The front of a robot's wrist holds the tool flange's main bearing and one end of a pinion shaft. This part carries both and closes the gear room. The datum is the rear joint face and the flange's axis; y is left, z up.

- Wrist housing behind: its outline is R 55 round the axis, drawn out to two R 14 corners at y -70, z ±20, and milled flat at y -78. It has six M4 threads on a 100 mm circle from 30°, and 4 mm dowels standing out 6 mm at (25, 43.3) and (-67, 18).
- Main bearing: outer ring 90 x 13 mm, from 7 to 20 mm. Behind it turns a 68 mm hub.
- A retainer's 90 mm spigot follows the ring and enters 3 mm.
- Pinion bearing: 19 x 5 mm with a 0.5 mm shim, at y -51, from the joint face. Up to 750 N at peak.
- The gears need the two bearings' spacing within 0.03 mm.
- 400 a year.

What matters is the distance between two bores, so both belong in one solid piece machined for position. At 23 mm thick and with straight sides, the part is a plate, and milling it from 6061-T6 is cheaper than a casting that would need the same bores. It too ends at y -78, but on R 14 corners at y -64, so the wrist's corners stand out up to 4 mm past it.

The main seat is 90 mm, bored from the front to 7 mm above the joint. Behind it the hole narrows to 78 mm, which leaves a 6 mm shoulder for the outer ring and clears the turning hub. The last 3 mm of the seat guide the retainer.

The pinion's bearing goes in from the rear. Its seat is 18.99 mm for a light press and 5.5 mm deep, for bearing and shim. A 1.5 mm floor remains between the two seats where they overlap.

Six 4.5 mm holes let the retainer's screws pass into the wrist, so one set clamps everything. The dowel holes slide over their pins with 0.02 mm. The part is tumbled and painted.

The part in CadQuery (millimetres):

```python
"""J6 bearing housing. x runs forward along the flange's axis, and the rear joint face is at x = 56."""

import math
import cadquery as cq


def polar(r, angle, centre=(0, 0)):
    return centre[0] + r * math.cos(math.radians(angle)), centre[1] + r * math.sin(math.radians(angle))


LEAD = 0.5
SLIP = 0.02  # is added to the dowel holes' diameter
PRESS = 0.02  # half of it comes off the diameter of the pinion bearing's seat
SHIM = 0.5  # the middle of a set of DIN 988 rings, chosen at assembly
CLEAR = {3: 3.4, 4: 4.5, 5: 5.5, 6: 6.6, 8: 9, 10: 11, 16: 17.5}
J6_MODULE, J6_PINION_TEETH, J6_WHEEL_TEETH = 1, 17, 85
J5_FACE = -78
WRIST_D = 110
WRIST_FACE = 56
PINION_AXIS = (-J6_MODULE * (J6_PINION_TEETH + J6_WHEEL_TEETH) / 2, 0)
WRIST_END = [(0, 0, WRIST_D / 2), (J5_FACE + 14, 20, 14), (J5_FACE + 14, -20, 14)]
J6_BEARING = (60, 90, 13)
FRONT_BEARING = (10, 19, 5)
J6_BEARING_X = 63
J6_BEARING_FRONT = J6_BEARING_X + J6_BEARING[2]
RETAINER_X = J6_BEARING_FRONT + 3
DOWEL_SPOTS, DOWEL_D, DOWEL_L = [polar(50, 60), (-67, 18)], 4, 12

rear = cq.Workplane("YZ", origin=(WRIST_FACE, 0, 0))
front = cq.Workplane("YZ", origin=(RETAINER_X, 0, 0))

# The outline runs anticlockwise round the three circles
(_, _, wrist_r), upper, lower = WRIST_END
corner_r = upper[2]
tangent = math.degrees(
    math.atan2(upper[1], upper[0]) - math.acos((wrist_r - corner_r) / math.hypot(upper[0], upper[1]))
)
middle = (tangent + 180) / 2

part = (
    rear.moveTo(*polar(wrist_r, -tangent))
    .threePointArc((wrist_r, 0), polar(wrist_r, tangent))
    .lineTo(*polar(corner_r, tangent, upper))
    .threePointArc(polar(corner_r, middle, upper), (J5_FACE, upper[1]))
    .lineTo(J5_FACE, lower[1])
    .threePointArc(polar(corner_r, -middle, lower), polar(corner_r, -tangent, lower))
    .close()
    .extrude(RETAINER_X - WRIST_FACE)
)

# Pinion bearing seat
part = (
    part.copyWorkplane(rear)
    .pushPoints([PINION_AXIS])
    .circle((FRONT_BEARING[1] - PRESS / 2) / 2)
    .cutBlind(FRONT_BEARING[2] + SHIM)
)

# Way for the gear's hub: the bearing's side is set from this bore
part = part.copyWorkplane(rear).circle(78 / 2).cutBlind(J6_BEARING_X + 1 - WRIST_FACE)

# J6 bearing seat
part = part.copyWorkplane(front).circle(J6_BEARING[1] / 2).cutBlind(J6_BEARING_X - RETAINER_X)

# Lead-ins of the three bores
part = (
    part.faces("<X or >X")
    .edges("%CIRCLE")
    .filter(lambda e: e.IsClosed())
    .chamfer(LEAD)
)

# Dowels: reamed seats, with the drill's full diameter 1 mm past them
ream_d = DOWEL_D + SLIP
core = round(ream_d - 0.2, 1)
seat_end = WRIST_FACE + DOWEL_L / 2 + 1
dowel_hole = (
    cq.Workplane("XY")
    .polyline([
        (WRIST_FACE - LEAD, 0),
        (WRIST_FACE - LEAD, ream_d / 2),
        (seat_end, ream_d / 2),
        (seat_end, core / 2),
        (seat_end + 1, core / 2),
        (seat_end + 1 + 0.18 * core, 0),
    ])
    .close()
    .revolve(360, (0, 0), (1, 0))
)
for y, z in DOWEL_SPOTS:
    part = part.cut(dowel_hole.translate((0, y, z)))

# Retainer screws
part = (
    part.copyWorkplane(rear)
    .polarArray(100 / 2, 30, 360, 6)
    .circle(CLEAR[4] / 2)
    .cutBlind(RETAINER_X - WRIST_FACE)
)

result = part
```
